Frame and handle of a one-handed tube bender. Datum: middle of the crossbar's top face; x runs back to the handle, z up.

- Crossbar: 25 x 6 mm strip lying across at x = 0, clamped from below by an M8 x 20 wing screw.
- Toothed bar: 10 mm square, 224 mm long, centred at z = 18. Its rear end stops at x = 303.4 and travels 110 mm forward. An M4 cap screw under it, 5 mm from that end, ends the travel.
- 5 mm coiled pins across at (125, 0.5) for an 18.5 mm wide lever and (158.5, 2.5) for an 18 mm wide pawl.
- Spring anchor: 4 mm grooved pin at x = 62. Leaf spring: M4 screw at (174.5, -5.8). Wire loop: 1.6 mm, at (296, 11).
- The die needs the space above z = 4.5 ahead of x = 94.
- Load: 3 kN forward on the crossbar at z = 18, returned through either pin, up to 3.4 kN.
- Site use; 4,000 a year.

Seat, guide, pivots and handle have to stay in line, so I make them one piece. At 4,000 a year that is a pressure die casting in A380, drilled in a jig and powder coated.

The underside is open for lever and pawls. The bar's guide is 10.5 mm square to leave room for the coat. Its roofs and floors alternate along x, so the two tool halves form it. A rib in the tail stops the bar.

Walls are about 4 mm. At a pin, 3.4 kN on two walls and 5 mm diameter is 85 MPa. Beside the crossbar, where the thrust bends the nose, the walls are 6.5 mm. The seat is 25.6 mm wide. Its rear corner is in tension, so it is scooped out to a 6 mm radius, and the cheeks also rise from the nose with 6 mm. A cored beam from wall to wall takes the wing screw's pull, and two ribs carry it on into the deck.

CAD program (CadQuery, mm):

```python
"""Body."""

import math
import cadquery as cq

AXIS_Z = 18  # height of bar, die groove and block grooves
BAR = 10
TICK_DEPTH = 0.3
CROSS_W = 25
CROSS_T = 6
DRAFT, CORE_DRAFT, WALL, EDGE_R = 1.5, 2, 4, 1.2
NOSE_WALL = 6.5  # the side walls under the crossbar
NOSE_X, CHEEK_X, TAIL_X = -20.5, 95, 316
PLAN = [(NOSE_X, 24.3), (14, 24.3), (CHEEK_X, 15.4), (TAIL_X, 13.3)]  # half widths at the lowest rim
RIM_Z, CHEEK_Z, BRIDGE_Z, HANDLE_Z = -26, 22.5, 28, 28.5
CHEEK_ROOT_R = 6  # where the nose meets the cheeks, under the die's back
RIM = [(132, RIM_Z, 15), (160, -15.5, 100), (217, 5.5, 70), (298, 6.5, 4), (303, 2.5, 4), (312, 2.5, 6), (320, 8, 0)]  # x, z, radius
BRIDGE_X, WINDOW_X, HANDLE_X, STEP_LEAN = 113.5, 165.5, 187, 12
CROWN = [(HANDLE_X - 3, HANDLE_Z, 4), (TAIL_X + 3, HANDLE_Z - 1.5, 7.5)]  # the handle's arched back: x, top, and its fall over 30 mm of width
LABEL_L, LABEL_W, LABEL_DEPTH = 43, 21.5, 0.8
INDEX_X, INDEX_Y = (103, 107, 174, 178), -9.5
SLOT_X, SLOT_Z, SLOT_L, SLOT_W = 134, 9.5, 28, 4.5
GUIDE = BAR + 0.5  # leaves room for the powder coat
FLOOR_Z, ROOF_Z = AXIS_Z - GUIDE / 2, AXIS_Z + GUIDE / 2
SEAT_W = CROSS_W + 0.6
SEAT_DECK, SEAT_RELIEF = 6.5, [(-8.2, 0, 1), (-3.4, -1.8, 6), (0, -0.15, 1)]  # under the crossbar; the seat's rear corner is in tension, and is scooped out
NOSE_RIB_X, NOSE_RIB_Y, NOSE_RIB_L, NOSE_RIB_W = 25, 7, 34, 4  # two ribs carry the beam's load on into the deck
WING_BOSS_Z, WING_BOSS_W, WING_HOLE, WING_POCKET, WING_POCKET_Y = -19.5, 18, 9, 8.5, 12  # a cored beam from wall to wall takes the wing screw
ANCHOR_X = 62
ANCHOR_BOSS_Z = -12.5
ANCHOR_DRILL = 8
LEAF_X, LEAF_Z, LEAF_TAP, LEAF_DRILL = 174.5, -5.8, 9, 12
OPEN_STOP_X, OPEN_STOP_Z, SHUT_STOP_Z = 108.75, -6.6, -7  # ribs that end the lever's swing
BAR_STOP_X, BAR_STOP_L = 303.5, 9  # rib in the tail that ends the bar's way back
PIN_D = 5
LEVER_PIN, HOLD_PIN, KEEPER_PIN = (125, 0, 0.5), (158.5, 0, 2.5), (296, 0, 11)
HEAD_R = 9
HEAD_DROP = 27
HEAD_TOP = 11.5
HEAD = [(-HEAD_R, -HEAD_DROP, 3), (16, -HEAD_DROP, 3), (14, -11, 1), (HEAD_R, -10, 2.5), (HEAD_R, -4.1, 1), (14.2, 0.7, 13), (14.2, 7, 1), (6, HEAD_TOP, 8), (-HEAD_R, HEAD_TOP, HEAD_R)]  # side view of the lever's head, from its pin; the open stop is cut to it
RELEASE = 36
LEAF_ROOT = 5.5
KEEPER_HOLE = 2.3


def tan(degrees):
    return math.tan(math.radians(degrees))


def outline(corners):
    """A face through corners (u, v) or (u, v, radius)."""
    face = cq.Face.makeFromWires(cq.Wire.makePolygon([cq.Vector(c[0], c[1], 0) for c in corners], close=True))
    for u, v, radius in (c for c in corners if len(c) > 2 and c[2]):
        corner = min(face.Vertices(), key=lambda p: math.dist(p.toTuple()[:2], (u, v)))
        face = face.fillet2D(radius, [corner])
    return face


def revolved(corners):
    """A solid of revolution about z, from corners (r, z) or (r, z, radius)."""
    face = outline(corners).moved(cq.Location((0, 0, 0), (1, 0, 0), 90))
    return cq.Workplane(obj=cq.Solid.revolve(face, 360, cq.Vector(0, 0, 0), cq.Vector(0, 0, 1)))


def drilled(d, depth, tap=0, tap_depth=0):
    """A blind hole down from z = 0 with the drill's point, and its thread."""
    mouth = [(tap / 2, 0), (tap / 2, -tap_depth), (d / 2, -tap_depth)] if tap else [(d / 2, 0)]
    return revolved([(0, 0), *mouth, (d / 2, -depth), (0, -depth - d / 2 / tan(59))])


def across(corners):
    """A side view (x, z), drawn right across the body."""
    face = outline(corners).moved(cq.Location((0, 60, 0), (1, 0, 0), 90))
    return cq.Workplane(obj=cq.Solid.extrudeLinear(face, cq.Vector(0, -120, 0)))


def frustum(*levels):
    """A block between two levels (z, x0, x1, width)."""
    wires = [cq.Wire.makePolygon([cq.Vector(x0, -w / 2, z), cq.Vector(x1, -w / 2, z), cq.Vector(x1, w / 2, z), cq.Vector(x0, w / 2, z)], close=True)
             for z, x0, x1, w in levels]
    return cq.Workplane(obj=cq.Solid.makeLoft(wires, True))


def sharp_edges(body):
    """The edges at which two faces meet at an angle."""
    faces = [(face, face.Edges()) for face in body.faces().vals()]

    def sharp(edge):
        middle = edge.positionAt(0.5)
        a, b = (face.normalAt(middle) for face, edges in faces if any(edge.isSame(e) for e in edges))
        return a.dot(b) < 0.99
    return [edge for edge in body.edges().vals() if sharp(edge)]


def lean(z):
    """How far the faces of bridge and handle lean back from the cheeks at height z."""
    return (z - CHEEK_Z) * tan(STEP_LEAN)


def body_prism(draft, inset=0, nose_inset=0):
    """The body's plan, moved in and drawn upward."""
    side = [(min(max(x, NOSE_X + inset), TAIL_X - inset), y - (nose_inset if x < CHEEK_X else inset), r) for (x, y), r in zip(PLAN, (4, 30, 100, 5))]
    plan = outline([(x, -y, r) for x, y, r in side] + side[::-1]).moved(cq.Location((0, 0, RIM_Z - 1)))
    return cq.Workplane(obj=cq.Solid.extrudeLinear(plan, cq.Vector(0, 0, HANDLE_Z + 3 - RIM_Z), draft))


def under_rim():
    """All that lies below the body's rim, which is the parting line."""
    return across([(NOSE_X - 50, RIM_Z), *RIM, (TAIL_X + 50, RIM[-1][1]), (TAIL_X + 50, RIM_Z - 50), (NOSE_X - 50, RIM_Z - 50)])


def body_channels():
    """The bar's way where it is open above: between the cheeks and in the window."""
    top = HANDLE_Z + 2
    wide = GUIDE + 2 * (top - FLOOR_Z) * tan(CORE_DRAFT)
    return [frustum((FLOOR_Z, x0 - lean(FLOOR_Z), x1 + lean(FLOOR_Z), GUIDE), (top, x0 - lean(top), x1 + lean(top), wide))
            for x0, x1 in ((CHEEK_X - 10, BRIDGE_X), (WINDOW_X, HANDLE_X))]


def body_room():
    """The hollow underside, and the bar's way where it is roofed."""
    low, deck, seat, step = lean(FLOOR_Z), FLOOR_Z - WALL, -CROSS_T - SEAT_DECK, CHEEK_X + WALL
    beam = [(-WING_BOSS_W / 2 - 0.5, seat, 2), (-WING_BOSS_W / 2, WING_BOSS_Z, 1.2), (WING_BOSS_W / 2, WING_BOSS_Z, 1.2), (WING_BOSS_W / 2 + 1, seat, 3)]
    ceiling = [(NOSE_X, RIM_Z - 2), (NOSE_X, seat), *beam, (SEAT_W / 2 + WALL, seat, 3), (SEAT_W / 2 + 3 * WALL, -WALL, 6), (step - 1, -WALL, 2), (step, deck, 2),
               (BRIDGE_X + low - 0.3, deck), (BRIDGE_X + low, FLOOR_Z), (BRIDGE_X + 5, ROOF_Z), (WINDOW_X - 5, ROOF_Z), (WINDOW_X - low, FLOOR_Z), (WINDOW_X - low + 0.3, deck),
               (HANDLE_X + low - 0.2, deck), (HANDLE_X + low, FLOOR_Z), (HANDLE_X + 5, ROOF_Z), (TAIL_X, ROOF_Z), (TAIL_X, RIM_Z - 2)]
    wide = GUIDE + 2 * GUIDE * tan(CORE_DRAFT)
    room = body_prism(CORE_DRAFT, WALL, NOSE_WALL).intersect(across(ceiling))
    edges = [e for e in sharp_edges(room) if e.positionAt(0.5).z > RIM_Z and abs(e.positionAt(0.5).y) > 1]
    room = room.newObject(edges).fillet(1)
    for x0, x1 in ((BRIDGE_X, WINDOW_X), (HANDLE_X, HANDLE_X + 10)):
        room = room.union(frustum((FLOOR_Z, x0 + low, x1 - low, wide), (ROOF_Z, x0 + lean(ROOF_Z), x1 - lean(ROOF_Z), GUIDE)))
    pocket = revolved([(0, WING_BOSS_Z), (WING_POCKET / 2, WING_BOSS_Z), (WING_POCKET / 2 - 0.5, seat + 2.5, 2), (0, seat + 2.5)])
    for y in (WING_POCKET_Y, -WING_POCKET_Y):
        room = room.union(pocket.translate((0, y, 0)))
    return room


def body_slot():
    """The oblong opening in the near wall."""
    length, width, flare = SLOT_L - 0.5, SLOT_W - 0.5, 2 * 60 * tan(CORE_DRAFT)
    return (
        cq.Workplane("XZ", origin=(SLOT_X, -GUIDE / 2 - 2, SLOT_Z))
        .slot2D(length, width)
        .workplane(offset=60)
        .slot2D(length + flare, width + flare)
        .loft()
    )


def rounded(length, width, radius):
    """A rectangle with round corners."""
    return cq.Sketch().rect(length, width).vertices().fillet(radius)


def hanging(length, width, z0, z1, radius):
    """A rib or boss that tapers down from z0 to z1, where it is length x width."""
    height = z0 - z1
    flare = height * tan(DRAFT)
    rib = cq.Workplane("XY", origin=(0, 0, z1))
    if length == width:
        return rib.circle(radius).workplane(offset=height).circle(radius + flare).loft()
    root = rounded(length + 2 * flare, width + 2 * flare, radius + flare)
    return rib.placeSketch(rounded(length, width, radius), root.moved(cq.Location((0, 0, height)))).loft()


def lever_head(width):
    profile = outline(HEAD).outerWire()
    end = profile.offset2D(-width / 2 * tan(CORE_DRAFT), "intersection")[0].moved(cq.Location((0, 0, width / 2)))
    half = cq.Workplane(obj=cq.Solid.makeLoft([profile, end])).rotate((0, 0, 0), (1, 0, 0), 90)
    return half.union(half.mirror("XZ"))


def body_casting():
    """The body without its round holes."""
    top, deck = HANDLE_Z + 1, FLOOR_Z - WALL
    back = [(NOSE_X - 5, RIM_Z - 2), (NOSE_X - 5, 0), (CHEEK_X - 1, 0, CHEEK_ROOT_R), (CHEEK_X, CHEEK_Z, 2), (BRIDGE_X, CHEEK_Z, 3), (BRIDGE_X + lean(BRIDGE_Z), BRIDGE_Z, 1.5),
            (WINDOW_X - lean(BRIDGE_Z), BRIDGE_Z, 1.5), (WINDOW_X, CHEEK_Z, 1.5), (HANDLE_X, CHEEK_Z, 1.5), (HANDLE_X + lean(top), top), (TAIL_X + 5, top), (TAIL_X + 5, RIM_Z - 2)]
    arches = [
        cq.Workplane("YZ", origin=(x, 0, 0))
        .moveTo(-15, high - fall)
        .threePointArc((0, high), (15, high - fall))
        .lineTo(15, top + 5)
        .lineTo(-15, top + 5)
        .close()
        .val()
        for x, high, fall in CROWN
    ]
    over_crown = cq.Workplane(obj=cq.Solid.makeLoft(arches, True))
    rib_end = NOSE_RIB_X + NOSE_RIB_L / 2 + 3
    nose_rib = (
        hanging(NOSE_RIB_L, NOSE_RIB_W, 1 - WALL, WING_BOSS_Z + 1.5, 1.5)
        .translate((NOSE_RIB_X, 0, 0))
        .cut(across([(NOSE_RIB_X - 3, WING_BOSS_Z), (rib_end, WING_BOSS_Z), (rib_end, 0)]))
    )
    open_lever = lever_head(30).rotate((0, 0, 0), (0, 1, 0), RELEASE).translate(LEVER_PIN)
    ribs = [
        *[nose_rib.translate((0, y, 0)) for y in (-NOSE_RIB_Y, NOSE_RIB_Y)],
        hanging(9, 9, 1 - WALL, ANCHOR_BOSS_Z, 4.5).translate((ANCHOR_X, 0, 0)),
        hanging(OPEN_STOP_X - CHEEK_X - 2, 4, deck + 1, 0.7 - WALL, 1).translate(((CHEEK_X + 2 + OPEN_STOP_X) / 2, 0, 0)),
        hanging(3.5, 23, deck + 1, OPEN_STOP_Z, 1).translate((OPEN_STOP_X, 0, 0)).cut(open_lever),
        hanging(BAR_STOP_L, 4, ROOF_Z + 1, AXIS_Z, 1).translate((BAR_STOP_X + BAR_STOP_L / 2, 0, 0)),
        hanging(12, 8, deck + 1, LEAF_Z, 2).translate((LEAF_X + 1.5, 0, 0)),
        hanging(3.4, 23, deck + 1, SHUT_STOP_Z, 1).translate((LEAF_X + LEAF_ROOT + 2.2, 0, 0))]

    body = body_prism(DRAFT).intersect(across(back)).cut(over_crown)
    body = body.newObject([e for e in sharp_edges(body) if e.positionAt(0.5).z > -1]).fillet(EDGE_R)
    for hollow in (under_rim(), body_room(), *body_channels()):
        body = body.cut(hollow)
    for rib in ribs:
        body = body.union(rib)
    slot = body_slot()
    body = body.cut(slot).cut(slot.mirror("XZ"))
    half, flare = SEAT_W / 2, 2 * CROSS_T * tan(CORE_DRAFT)
    body = body.cut(across([(-half - flare, CROSS_T), (-half, -CROSS_T, 0.3), *[(half + x, z - CROSS_T, r) for x, z, r in SEAT_RELIEF], (half + flare, CROSS_T)]))
    label = (  # label field
        cq.Workplane("XY", origin=((BRIDGE_X + WINDOW_X) / 2, 0, BRIDGE_Z))
        .placeSketch(rounded(LABEL_L, LABEL_W, 1.5))
        .extrude(-LABEL_DEPTH, taper=30)
    )
    marks = (  # index marks for the bar's scale
        cq.Workplane("XY", origin=(0, 0, CHEEK_Z))
        .pushPoints([(x, INDEX_Y) for x in INDEX_X])
        .rect(1, 5)
        .extrude(-TICK_DEPTH, taper=20)
    )
    return body.cut(label).cut(marks)


def cross_hole(at, d):
    return cq.Workplane("XZ", origin=at).circle(d / 2).extrude(30, both=True)


GROOVED_PIN_D = 4  # shank and drilled hole

holes = [cross_hole(LEVER_PIN, PIN_D), cross_hole(HOLD_PIN, PIN_D), cross_hole(KEEPER_PIN, KEEPER_HOLE),
         drilled(3.3, LEAF_DRILL, 4, LEAF_TAP).rotate((0, 0, 0), (1, 0, 0), 180).translate((LEAF_X, 0, LEAF_Z)),
         drilled(GROOVED_PIN_D, ANCHOR_DRILL).rotate((0, 0, 0), (1, 0, 0), 180).translate((ANCHOR_X, 0, ANCHOR_BOSS_Z)),
         cq.Workplane("XY").circle(WING_HOLE / 2).extrude(60, both=True)]
body = body_casting()
for hole in holes:
    body = body.cut(hole)

result = body
```
